Design the inner part of a water jacket that takes heat from a vacuum pump's motor. It carries the water round the pump body and keeps it off the body's aluminium. Datum: mid-height and the pump's axis.
- Pump body inside: a plain cylinder 99.94 mm in diameter, giving off up to 200 W. The jacket slides over it with heat paste between.
- Outer band: 114 mm bore, 30 mm high. Both ends must be sealed to it for good, with nothing standing beyond the band.
- Water enters and leaves through the band at mid-height, 19° either side of the front, by 4 mm bores. It must take the long way round.
- At least 0.5 L/min of untreated water, up to 4 bar, carrying grit and rust from mixed-metal pipes.
- Production: 600 a year.

Heat has to cross this ring while dirty water stays inside it. It is 304L, which stands the water and welds to the band. It is turned, the channel is milled, and the bore is finished to 100 mm after welding so that only a thin film of paste is left.

The channel is 10 mm wide and 4 mm deep, as deep as the inlet bore is wide, so grit that enters can pass on. At 0.5 L/min, 200 W warms the water by 200 / (4186 × 0.0083) = 6 K.

The channel stops short at the front. About 14.5 mm of full-height metal remains between the two ports as a dam, so the water must go round. Both ends rise on a 25 mm radius, as a 50 mm disc cutter leaves them.

Under the channel 3 mm of metal remains, bent to 0.4 × 10² / (2 × 3²) = 2.2 MPa. The ring is 24 mm high, which leaves 3 mm at each end of the band for the weld.

The part in build123d (millimetres):

```python
"""Band liner. Welded into the band at both ends, so that the water meets no aluminium."""

from build123d import *

EDGE = 0.4
SLIP = 0.06
BAND_H = 30
BORE = 114
LINER_BORE, LINER_SUNK = 100, 3  # slid onto the body with heat paste; its ends are sunk for the welds
LINER_H = BAND_H - 2 * LINER_SUNK
CHANNEL_W, CHANNEL_DEPTH, CHANNEL_END_R = 10, 4, 25  # water channel
NIPPLE_ANGLE = 19
CUT = Mode.SUBTRACT


def around(pcd, count, start=0):
    return [Rot(0, 0, start + k * 360 / count) * Pos(0, -pcd / 2) for k in range(count)]


def wall(inner, outer, low, high, mode=Mode.ADD):
    """A rectangle of a half section, between two diameters and two heights."""
    with Locations(((inner + outer) / 4, (low + high) / 2)):
        Rectangle((outer - inner) / 2, high - low, mode=mode)


def break_corners(half, size=EDGE):
    """Chamfers the outside corners of a half section, but not those of its lead-ins."""
    face = half.face()
    quadrants = lambda v: sum(face.is_inside((v.X + x, v.Y + y)) for x in (-0.02, 0.02) for y in (-0.02, 0.02))
    sloped = [v for e in half.edges() if 0.1 < abs((e % 0).X) < 0.6 for v in e.vertices()]
    chamfer([v for v in half.vertices() if v.X > size and quadrants(v) == 1 and v not in sloped], size)


floor = BORE - 2 * CHANNEL_DEPTH
with BuildPart() as liner:
    with BuildSketch(Plane.XZ) as half:
        wall(LINER_BORE, BORE - SLIP, -LINER_H / 2, LINER_H / 2)
        break_corners(half)
    revolve(axis=Axis.Z)
    # The water goes the long way round; the metal left between the nipples is the dam
    with BuildSketch(Plane.XZ.rotated((0, 0, NIPPLE_ANGLE - 90))):
        wall(floor, BORE, -CHANNEL_W / 2, CHANNEL_W / 2)
    revolve(axis=Axis.Z, revolution_arc=360 - 2 * NIPPLE_ANGLE, mode=CUT)
    for angle in (-NIPPLE_ANGLE, NIPPLE_ANGLE):
        with Locations(*around(floor + 2 * CHANNEL_END_R, 1, angle)):
            Cylinder(CHANNEL_END_R, CHANNEL_W, mode=CUT)

result = liner.part
```
